- Keeps a model car's axle in place sideways, between a turning wheel and the fixed body wall.
- Measured from the car's middle plane, the wheel's hub face is at 39.5 mm and is 7.3 mm across.
- At axle height the wall is 21.0 to 21.3 mm out. It leans outward by 7 to 8° going up, and reaches 21.65 mm at 2.5 mm above the axle's centre.
- The axle is 3 mm and turns in a 3.3 mm hole in the wall.
- Some end play must remain, as drive torque is scarce.
- A sideways push of 20 N on the wheel passes through this piece.
- Slipped on by a pupil without tools.
- 60,000 a year, at the lowest cost.

This is a plain length of clear PVC tube, 6 mm outside and 4 mm inside, cut square. A moulded collar would do the same job but would need a tool.

The 4 mm bore hangs loose on the 3 mm axle, so the tube adds little drag and slides on by hand. The 6 mm outside overlaps the rim of the 3.3 mm hole and stays within the hub's face.

The leaning wall touches the top of the tube first, which leaves 39.5 − 21.65 = 17.85 mm of room at the tightest place. A length of 17.5 mm keeps about 0.35 mm free there.

The tube's section is 15.7 mm², so a 20 N push gives 1.3 MPa on average. Contact with the leaning wall is uneven, but the load is small and brief.

CAD program (build123d, mm):

```python
"""Spacer."""

from build123d import *

SPACER_D = 6  # PVC tube 6 x 4
SPACER_BORE = 4
SPACER_L = 17.5
length = SPACER_L

with BuildPart() as tube:
    with BuildSketch():
        Circle(SPACER_D / 2)
        Circle(SPACER_BORE / 2, mode=Mode.SUBTRACT)
    extrude(amount=length)

result = tube.part
```
